- Links a floodlight's yoke to a post on a rover's deck.
- Datum: the lamp's pivot. The yoke's back face is upright, 39 mm behind it; the yoke is a 4 mm strip, 20 wide, with two 5.5 mm holes side by side, 16 apart, level with the pivot.
- The post's axis is 67 mm behind the pivot and its flat top, 30 mm across, 13 mm below it. An M8 screw rises 16 mm from the middle of that top. A reamed 5 mm hole, 7 deep, lies 10.5 mm nearer the lamp.
- Load: 45 N by hand at the lamp's side edge, 100 mm off centre, must not turn the arm on its post.
- Outdoors and in sewers, hosed down.
- Four a year.

Round 6061-T6 bar, 32 mm across and 42 long, does this with little work. Its axis lies level with the pivot, so a flat milled 13 mm below the axis lands on the post's top.

The end face takes two M5 threads, 12 deep and 16 apart, for the yoke. In the flat, 28 mm from that face, an M8 thread 20 deep takes the post's screw.

A screw alone would hold the heading by friction. A 5 mm dowel, pressed 6 mm into a reamed hole 10.5 mm from the screw, holds it by shape: 45 N × 100 mm = 4.5 N m gives 430 N on the dowel, or 22 MPa in shear. The hole is drilled slightly deeper than it is reamed, to leave room for the reamer's tip.

CAD program (build123d, mm):

```python
"""Side lamp arm. The origin is the middle of the end face that meets the yoke, 39 behind the lamp's pivot; z points away from the lamp, x up."""

from build123d import *

DOWN = (Align.CENTER, Align.CENTER, Align.MAX)
SIDES = (-1, 1)  # left, right
PITCH = {3: 0.5, 4: 0.7, 5: 0.8, 6: 1, 8: 1.25}
REAM_STOCK, REAM_SHORT = 0.2, 0.5
YOKE_SCREW_Y = 8
ARM_D, ARM_FLAT, ARM_BOLT_EDGE, ARM_THREAD, ARM_END_THREAD = 32, 13, 14, 20, 12
SIDE_ARM_L = 42
DOWEL_D = 5
DOWEL_SET = 6
DOWEL_R = 10.5


def outline(points, plane=Plane.XY):
    """A polygon on a plane; a third number rounds that corner."""
    with BuildSketch(plane) as shape:
        Polygon(*[p[:2] for p in points], align=None)
        for x, y, radius in (p for p in points if len(p) == 3):
            fillet(shape.vertices().sort_by_distance((x, y, 0))[0], radius)
    return shape.sketch


def turned(*points):
    """Half section (radius, z) of a round piece."""
    return outline(points, Plane.XZ)


def along_x(x=0, y=0, z=0):
    """A plane whose normal is +x."""
    return Plane((x, y, z), x_dir=(0, 1, 0), z_dir=(1, 0, 0))


def tap(d, depth):
    """A blind tapped hole down from the current place: the thread, and the core drill two pitches deeper."""
    Cylinder(d / 2, depth, align=DOWN, mode=Mode.SUBTRACT)
    Cylinder(core(d) / 2, depth + 2 * PITCH[d], align=DOWN, mode=Mode.SUBTRACT)


def ream(d, depth):
    """A blind reamed hole down from the current place, and its drill a little deeper."""
    r = (d - REAM_STOCK) / 2
    Cylinder(d / 2, depth, align=DOWN, mode=Mode.SUBTRACT)
    Cylinder(r, depth + REAM_SHORT, align=DOWN, mode=Mode.SUBTRACT)
    with Locations((0, 0, -depth - REAM_SHORT)):
        Cone(0, r, 0.6 * r, align=DOWN, mode=Mode.SUBTRACT)


def core(d):
    return round(d - PITCH[d] + 0.001, 1)


def arm_skin(length):
    return [(ARM_D / 2, 0), (ARM_D / 2, length - 1.5), (ARM_D / 2 - 1.5, length)]


SIDE_ARM_TAPS, SIDE_ARM_DOWELS = [SIDE_ARM_L - ARM_BOLT_EDGE], [SIDE_ARM_L - ARM_BOLT_EDGE - DOWEL_R]
length = SIDE_ARM_L
taps = SIDE_ARM_TAPS
dowels = SIDE_ARM_DOWELS

with BuildPart() as arm:
    revolve(turned((0, 0), *arm_skin(length), (0, length)), Axis.Z)
    split(bisect_by=along_x(-ARM_FLAT))
    with Locations(*[Plane((-ARM_FLAT, 0, z), z_dir=(-1, 0, 0)) for z in taps]):
        tap(8, ARM_THREAD)
    for z in dowels:
        with Locations(Plane((-ARM_FLAT, 0, z), z_dir=(-1, 0, 0))):
            ream(DOWEL_D, DOWEL_SET)
    with Locations(*[Plane((0, s * YOKE_SCREW_Y, 0), z_dir=(0, 0, -1)) for s in SIDES]):
        tap(5, ARM_END_THREAD)

result = arm.part
```
